- Job: one long side of a forearm trainer's housing. It carries the power switch, supply socket, lamp and one side of the forearm strap.
- Datum: x from the housing's rear face, z from its lower edge.
- End walls: 2 mm lips cover this wall's ends at x = 0 to 2 and 198 to 200. Their outline is 104 high and 51 from the middle, rounded by 2 below and 4 above; behind the lips they reach 46.
- Controls in a column at x = 24: socket with M8 thread at z = 17; round rocker for a 15 mm hole at z = 37, with sprung wings that grip a panel 0.8 to 2.5 thick; lamp bezel M5 at z = 55.
- Strap anchor: a flat plate outside, held by two M4 screws at x = 74 and 126, z = 87. The strap pulls up.
- Bonded inside: a circuit board's holder, x = 54 to 184, z = 4 to 54, and the forearm trough, above z = 99.
- 300 a year, indoors.

One plate has to be thick enough for threaded inserts and thin enough for a snap-in switch. I rout it from 5 mm ABS, which bonds to the end walls and takes heat-set inserts. It is 196 long, to fit between the lips, and its two outer long edges follow their radii of 2 and 4.

The rocker's wings can't grip 5 mm. A round recess, 22 across and 3 deep, is cut from inside and leaves 2 mm around the 15 mm hole. It clears the wings and can't be seen from outside. Socket and lamp have nuts, so their holes of 8.2 and 5.2 mm go through the full wall.

The strap's two holes are 5 mm, the size for M4 inserts, which use the whole thickness. The rest of the inner face stays flat for the board's holder.

The part in build123d (millimetres):

```python
"""Switch side wall."""

import math
from build123d import *

INSERT_HOLE = {3: 4, 4: 5}  # the holes that these heat-set inserts are sold for, d + 1; their knurls are about 0.5 larger, and melt in
LENGTH, WIDTH, HEIGHT = 200, 102, 104
SIDE_T = 5
END_LIP = 2
INSIDE = WIDTH / 2 - SIDE_T
TOP_R = 4
BOTTOM_R = 2
CONTROLS_X, SOCKET_Z, ROCKER_Z, LAMP_Z = 24, 17, 37, 55
SOCKET_HOLE = 8.2
LAMP_HOLE = 5.2
PANEL_T, RECESS_D = 2, 22  # the wall is thinned for the rocker's wings
ANCHOR_X, ANCHOR_Z, ANCHOR_PITCH = LENGTH / 2, 87, 52
ROCKER_HOLE = 15  # hole in the panel


def rounded_edges(corners, close):
    """Lines and tangent arcs through corners (u, v) or (u, v, radius)."""
    points = [Vector(c[0], c[1]) for c in corners]
    stops, edges = [], []
    for k, (here, corner) in enumerate(zip(points, corners)):
        if len(corner) < 3 or not corner[2] or not close and k in (0, len(points) - 1):
            stops.append((here, here))
            continue
        back, ahead = (points[k - 1] - here).normalized(), (points[(k + 1) % len(points)] - here).normalized()
        half, radius = math.radians(back.get_angle(ahead)) / 2, corner[2]
        start, end = (here + way * (radius / math.tan(half)) for way in (back, ahead))
        edges.append(Edge.make_three_point_arc(start, here + (back + ahead).normalized() * (radius / math.sin(half) - radius), end))
        stops.append((start, end))
    pairs = zip(stops, stops[1:] + stops[:1] * close)
    return edges + [Edge.make_line(a[1], b[0]) for a, b in pairs if (a[1] - b[0]).length > 1e-6]


def outline(corners):
    """A face inside a polygon with rounded corners."""
    face = Face(Wire(rounded_edges(corners, True))).clean()
    return face if face.normal_at().Z > 0 else -face


def across(y):
    """The plane at y on which a sketch's u is x and its v is z. It faces -y."""
    return Plane.XZ.offset(-y)


def side_wall(side):
    with BuildPart() as wall:
        with BuildSketch(Plane.YZ.offset(END_LIP)):
            add(outline([(side * INSIDE, 0), (side * WIDTH / 2, 0, BOTTOM_R), (side * WIDTH / 2, HEIGHT, TOP_R), (side * INSIDE, HEIGHT)]))
        extrude(amount=LENGTH - 2 * END_LIP)
        with BuildSketch(across(side * INSIDE)):
            with Locations((ANCHOR_X, ANCHOR_Z)), GridLocations(ANCHOR_PITCH, 0, 2, 1):
                Circle(INSERT_HOLE[4] / 2)
        extrude(amount=SIDE_T, both=True, mode=Mode.SUBTRACT)
    return wall.part


with BuildPart() as wall:
    add(side_wall(-1))
    with BuildSketch(across(-INSIDE)):
        for z, d in ((SOCKET_Z, SOCKET_HOLE), (ROCKER_Z, ROCKER_HOLE), (LAMP_Z, LAMP_HOLE)):
            with Locations((CONTROLS_X, z)):
                Circle(d / 2)
    extrude(amount=SIDE_T, mode=Mode.SUBTRACT)
    with BuildSketch(across(-INSIDE)):
        with Locations((CONTROLS_X, ROCKER_Z)):
            Circle(RECESS_D / 2)
    extrude(amount=SIDE_T - PANEL_T, mode=Mode.SUBTRACT)

result = wall.part
```
